- Purpose: keep two loose 1.5 mm wires out of a turning steel gear in an actuator's gearbox.
- Datum: gear axis, joint plane of the housing; z toward the wires, motor at -x.
- Gear: 26.7 mm over its teeth, face at z = -0.7; its 12 mm hub runs on through the wire space at 142 rpm.
- Wires lie between z = 0.8 and a floor at z = 4. They run from a hole at (14.9, 6.6) past (8, -8) to the wall, and along it at y = -13 to -18 as far as x = -21.
- Cover ribs end at z = 0, base ribs at z = 0.8.
- A neighbouring gear pinion, radius 4.8, turns about (-16.0, -5.1).
- Housing: 3 mm dowel at (14.5, -9), round lands of radius 3.5 at (9.5, ±15), gasket up to 2.2 mm inside the walls at x = 20 and y = ±20.
- Grease, up to 75 °C. 50,000 a year.

Only 0.8 mm lies between the ribs of cover and base, so the guard is a flat sheet, shut in between them without a fastener. Polyester film 0.5 mm thick is stiff enough to span the ribs, insulates and stands grease. It is die-cut.

Lying against the base's ribs, it stays 1 mm from the gear's face; pushed onto the cover's ribs, it still keeps 0.7 mm. Its 14 mm hole leaves 1 mm round the hub.

The sheet guards only the gear's face. Where the wires pass (8, -8), the bare hub turns 4.6 mm beside them, and slack wires could rub on it. So before the guard goes in, both wires are fixed at (9, -9), one on the other, with a dab of polyamide hot melt 3 mm long, which holds them 6 mm off the hub and stands grease and 75 °C. It goes between the wires and the housing's wall behind them, so that none runs into the bearing's bore on the hub's side. It must stay below the ends of the base's ribs, or it lifts the sheet: the two wires take 3 mm of the 3.2 mm between floor and ribs' ends. The dab belongs to the housing's assembly, so the model shows only the sheet.

A slot 3.2 mm wide fits the dowel, and two round cut-outs fit the lands with 0.2 mm play. Together they stop it from shifting or turning.

The sheet ends at x = -10.5, which clears the neighbouring pinion. A tongue along the wall continues to x = -21, because the wires do. The rim keeps 0.2 mm off the gasket, so the sheet can't hold the joint open.

The model, in CadQuery:

```python
"""Wire guard. z = 0 is its face toward the gear, which lies at z = 0.3 in the housing when the sheet touches the base's ribs."""

import math
import cadquery as cq

BOX_W = 40
BOX_NOSE = 20
BOX_CHAMFER = 8.5
COVER_SCREWS = [(9.5, 15), (9.5, -15), (-50, 0)]
SCREW_BOSS_R = 3.5
DOWELS = [(14.5, -9), (-38, 14.5)]
PIN_D = 3
WIRE_RIB_OFF, WIRE_RIB_W, WIRE_WAY_END = 12.9, 1.8, -21  # two ribs keep the wires along the wall
GUARD_T, GUARD_PLAY, GUARD_HOLE, GUARD_EDGE = 0.5, 0.2, 14, -10.5  # a sheet between the wires and the output gear
GASKET_W = 2.2


def bar(a, b, width):
    """A round-ended strip between two points, for the dowel's slot."""
    return (
        cq.Workplane("XY")
        .center((a[0] + b[0]) / 2, (a[1] + b[1]) / 2)
        .slot2D(math.dist(a, b) + width, width, math.degrees(math.atan2(b[1] - a[1], b[0] - a[0])))
        .extrude(GUARD_T)
    )


def guard_sheet():
    """It covers the output gear and the wires' way, and is located by a dowel and two of the base's lands."""
    inset = GASKET_W + GUARD_PLAY
    half, nose = BOX_W / 2 - inset, BOX_NOSE - inset
    cut = BOX_CHAMFER - inset * (2 - math.sqrt(2))
    way = WIRE_RIB_W / 2 - WIRE_RIB_OFF
    outline = [
        (WIRE_WAY_END, -half),
        (nose - cut, -half),
        (nose, cut - half),
        (nose, half - cut),
        (nose - cut, half),
        (GUARD_EDGE, half),
        (GUARD_EDGE, way),
        (WIRE_WAY_END, way),
    ]
    lands = cq.Workplane("XY").pushPoints(COVER_SCREWS[:2]).circle(SCREW_BOSS_R + GUARD_PLAY).extrude(GUARD_T)
    dowel = DOWELS[0]
    return (
        cq.Workplane("XY")
        .polyline(outline)
        .close()
        .extrude(GUARD_T)
        .cut(lands)
        .cut(bar(dowel, (dowel[0], -BOX_W / 2), PIN_D + GUARD_PLAY))
        # every corner, but not where the slot's sides run smoothly into its round end
        .edges("|Z")
        .filter(lambda e: abs(e.Center().y - dowel[1]) > 0.01)
        .fillet(0.5)
        .faces(">Z")
        .workplane(origin=(0, 0, 0))
        .hole(GUARD_HOLE)  # for the gear's bare hub; hot melt in the housing holds the wires off it
    )


result = guard_sheet()
```
